Each hull of our litter boat carries a 17 kg battery, and we need the piece that holds it down in its tray. The case is 120 wide, 360 long and 270 high, with a flat top. Measure from the middle of that top. Two upright M6 rods stand on the long centre line, 187 either way, and rise past the top with room for nuts. The terminals and carrying handles stand on the top to both sides; keep within 30 of the centre line. The hatch opening above ends 203 from the middle at one end, and the piece has to lift straight out through it.

If the boat capsizes or is dropped on a ramp, allow 500 N upward from the battery, three times its weight. The compartment is damp. We need 200 a year.

The battery pushes up between two rods 374 apart, so this is a small beam. A flat bar, laser-cut from 6 mm 5052, is enough and needs no bend.

I make it 30 wide, which leaves 15 on each side to the terminals and handles. With 500 N spread evenly, the moment is 500 × 374 / 8 = 23 N m. The section modulus is 30 × 6² / 6 = 180 mm³, which gives 130 MPa, under the sheet's yield of about 190. In 3 mm sheet the same load would give over 500 MPa.

The bar is 394 long. Its ends lie 197 from the middle, so they pass the hatch's edge with 6 to spare, and 6.7 of metal remains beyond each hole. The holes are 6.6, so the bar drops over both rods without forcing. The corners are rounded to 4 for the hands that lift it out. It stays unpainted.

The model, in CadQuery:

```python
"""Battery bar."""

import cadquery as cq

DOUBLER = 6
CLEAR = {3: 3.4, 4: 4.5, 5: 5.5, 6: 6.6, 8: 9}  # ISO 273 medium
BATTERY_ROD = 187
BATTERY_RODS = [(0, -BATTERY_ROD), (0, BATTERY_ROD)]

result = (
    cq.Workplane("XY")
    .rect(30, 2 * BATTERY_ROD + 20)
    .extrude(DOUBLER)
    .edges("|Z")
    .fillet(4)
    .faces(">Z")
    .workplane(origin=(0, 0, DOUBLER))
    .pushPoints(BATTERY_RODS)
    .hole(CLEAR[6])
)
```
